- Guides the upper half of a stamping die on rolling balls, at 120 strokes a minute.
- Heights are from the lower shoe's top face. The shoe is 55 mm thick, with a 32 mm H5 bore right through; nothing may stand out underneath.
- 4 mm balls roll between this part and a bush bored 39.990 ± 0.0035 mm. Their preload must stay between 0.003 and 0.017 mm.
- The bush's mouth is at 61.5 mm with the die shut and at 96.5 mm with the press open. Its close bore runs from 4 to 52 mm above the mouth; farther up the balls run free.
- A coil spring, 34 mm inside and 38 mm outside, stands round the foot and carries the ball cage.
- The cage's stopper: an M12 gland, 12 mm long, sits flush in the tip. Under it hangs a rod with a head 9.5 mm wide and 4 mm high, which can sink 47 mm.
- The stopper's cap comes down to 158.2 mm.
- Oil mist and metal dust surround it. 72 are needed a year.

Balls roll on this part under preload, so it is 100Cr6: turned, hardened and ground.

- **Track:** 32 mm ± 0.0035. With 4 mm balls and the 39.990 mm bush the preload is 32 + 8 − 39.99 = 0.010 mm, and both tolerances together keep it within 0.003 to 0.017.
- **Foot:** 32.04 mm, a press fit in the 32 mm bore. It ends 2 mm short of the shoe's underside.
- **Collar:** 42 mm wide and 4 mm high. It stops the pillar at the right depth and gives the 38 mm spring a seat.
- **Height 152 mm:** with the press open, 152 − 96.5 = 55.5 mm still stands in the bush. With the die shut, the cap stays 6.2 mm above the tip.
- **Tip:** the last 4 mm taper to 30 mm, and a polished radius of 5 mm leads the balls from the taper onto the track. Whenever the upper half is set on or lifted off, balls cross this place under preload. A sharp corner could mark them: a ball would take up its 0.005 mm of preload on an edge, within 0.14 mm of travel. On the radius it meets no edge, and takes √(7² − 6.995²) = 0.26 mm. The radius begins 5 × tan 7° = 0.6 mm below the corner that it rounds, at 147.4 mm. In work the balls cross it free: the close bore reaches 96.5 + 52 = 148.5 mm at most, 1.1 mm past the start of the radius, and the nearest balls then stand 0.6 mm below that start.
- **Bore:** 10.2 mm wide and 72 mm deep. Gland, head and travel need 12 + 4 + 47 = 63 mm.
- **Grooves beside the collar:** they let the grinding wheel run out.

The part in build123d (millimetres):

```python
"""Pillar."""

from build123d import *

TIGHT = 0.02
LOWER_T = 55
CORE = {4: 3.3, 5: 4.2, 6: 5, 8: 6.8, 12: 10.2}
PILLAR_D, COLLAR_D, COLLAR_H = 32, 42, 4
PILLAR_H, PILLAR_LEAD, PILLAR_BORE_L, PILLAR_TAP = 152, 4, 72, 14
LEAD_R = 5  # polished; the balls roll over it from the taper onto the track
RELIEF_R, RELIEF_DEPTH = 1, 0.4  # grinding reliefs under and over the collar
BASE = (Align.CENTER, Align.CENTER, Align.MIN)


def holes(points, d, z0, z1):
    if points:
        with Locations(*[(x, y, min(z0, z1)) for x, y in points]):
            Cylinder(d / 2, abs(z1 - z0), align=BASE, mode=Mode.SUBTRACT)


def turned_part(profile):
    """Revolves a profile of corners (diameter, z) or (diameter, z, radius) about z."""
    with BuildSketch(Plane.XZ) as sketch:
        Polygon(*[(d / 2, z) for d, z, *_ in profile], align=None)
        for d, z, *r in profile:
            if r:
                fillet(sketch.vertices().sort_by_distance((d / 2, z))[0], *r)
    revolve(sketch.sketch, Axis.Z)


def grinding_relief(d, z=-RELIEF_R):
    """A round-bottomed groove in a seat of diameter d, beside a shoulder."""
    with BuildSketch(Plane.XZ) as sketch:
        with Locations((d / 2 - RELIEF_DEPTH + 2 * RELIEF_R, z)):
            SlotOverall(4 * RELIEF_R, 2 * RELIEF_R)
    revolve(sketch.sketch, Axis.Z, mode=Mode.SUBTRACT)


seat, foot = PILLAR_D + 2 * TIGHT, 2 - LOWER_T
with BuildPart() as part:
    turned_part([(0, foot), (seat - 2, foot), (seat, foot + 2), (seat, 0), (COLLAR_D, 0), (COLLAR_D, COLLAR_H - 1),
                 (COLLAR_D - 2, COLLAR_H), (PILLAR_D, COLLAR_H), (PILLAR_D, PILLAR_H - PILLAR_LEAD, LEAD_R), (PILLAR_D - 2, PILLAR_H), (0, PILLAR_H)])
    grinding_relief(seat)
    grinding_relief(PILLAR_D, COLLAR_H + RELIEF_R)
    holes([(0, 0)], CORE[12], PILLAR_H - PILLAR_BORE_L, PILLAR_H)  # room for the stopper rod
    holes([(0, 0)], 12, PILLAR_H - PILLAR_TAP, PILLAR_H)

result = part.part
```
